Design the head of a positioner's tail stand, 100 a year. It sits on a column of 250 × 400 mm with 8 mm walls; measure from the column's centre, x toward the work. A bearing on a 110 × 390 mm pad at x = 75 puts 2.2 kN on it, through two M20 screws at y = ±154 that reach 20 mm below the pad. M6 screws hold a current brush at (148, ±46), an air union's pin at (−17, 0), and a spatter cover at (135, ±235), (−143, ±105) and (−143, ±235). The brush's cable drops at x = 150, outside the column. Two air hoses drop into the column at (−70, ±25). M8 lifting eyes go at (−25, ±170).

Bearing, brush, union and cover all bolt to this one plate, so the outermost screws set its outline. At 310 × 500 mm it leaves at least 7 mm from a screw's centre to the edge. I make it from 20 mm S235, laser-cut and welded to the column. The thickness gives the M20 bearing screws one diameter of thread.

A 90 × 140 mm window over the column passes the hoses. It stops 8 mm short of the union pin's centre. The brush's cable gets an 18 mm wide notch, open at the front edge, so it can be laid in sideways with its lug already fitted.

All threads are drilled and tapped through a jig after welding, because the bearing, brush and union must share one line. The edges are chamfered 0.5 mm. The two 6.6 mm holes that hold the plate for this lie under the bearing's pad, which covers them.

CAD program (CadQuery, mm):

```python
"""Tail top."""

import cadquery as cq

EDGE_BREAK = 0.5  # on the cut edges of the large plates
GROUND = 0.5  # comes off the plates that carry the robot, the spindles and the fixture, after welding
CLEAR = {3: 3.4, 4: 4.5, 5: 5.5, 6: 6.6, 8: 9, 10: 11, 12: 13.5, 16: 18, 20: 22}


def grid(xs, ys):
    return [(x, y) for x in xs for y in ys]


PLATE_T = 20
HOLD_HOLES = grid((0,), (-120, 120))
TAIL_X = -815
PILLOW_X = 75
PILLOW_BOLTS = grid((PILLOW_X,), (-154, 154))
TAIL_HOLD_HOLES = [(PILLOW_X, y) for _, y in HOLD_HOLES]  # under the bearing pad
TAIL_EYES = grid((-25,), (-170, 170))
TAIL_HOOD_SCREWS, TAIL_WALL_SCREWS = grid((135,), (-235, 235)), grid((-143,), (-235, -105, 105, 235))
BRUSH_X = 148
BRUSH_SCREWS = grid((BRUSH_X,), (-46, 46))
FACEPLATE_T = 23
SPACER_T = 15 - GROUND
SHAFT_L = 154
FIXTURE_X = -12
SHELF_TO = 575
BRACKET_T = 15 - GROUND
FACE_BACK = SHELF_TO + BRACKET_T + SPACER_T + FACEPLATE_T
UNION_FOOT = 39
UNION_SCREW = (FIXTURE_X - FACE_BACK - SHAFT_L - UNION_FOOT - TAIL_X, 0)


window = (
    cq.Workplane("XY")
    .box(90, 140, PLATE_T, centered=(True, True, False))
    .edges("|Z")
    .fillet(10)
    .translate((-70, 0, 0))
)
lead_slot = cq.Workplane("XY").center(BRUSH_X + 13, 0).slot2D(40, 18).extrude(PLATE_T)  # for the brush's lead

plate = (
    cq.Workplane("XY")
    .box(310, 500, PLATE_T, centered=(True, True, False))
    .edges("|Z")
    .chamfer(5)
    .cut(window)
    .cut(lead_slot)
    .faces("|Z")
    .edges()
    .chamfer(EDGE_BREAK)
)

plate = (
    plate.faces(">Z")
    .workplane(origin=(0, 0, PLATE_T))
    .pushPoints(PILLOW_BOLTS)
    .hole(20)
    .pushPoints(BRUSH_SCREWS)
    .hole(6)
    .pushPoints(TAIL_HOLD_HOLES)
    .hole(CLEAR[6])
    .pushPoints(TAIL_EYES)
    .hole(8)
    .pushPoints([*TAIL_HOOD_SCREWS, *TAIL_WALL_SCREWS, UNION_SCREW])
    .hole(6)
)

result = plate
```
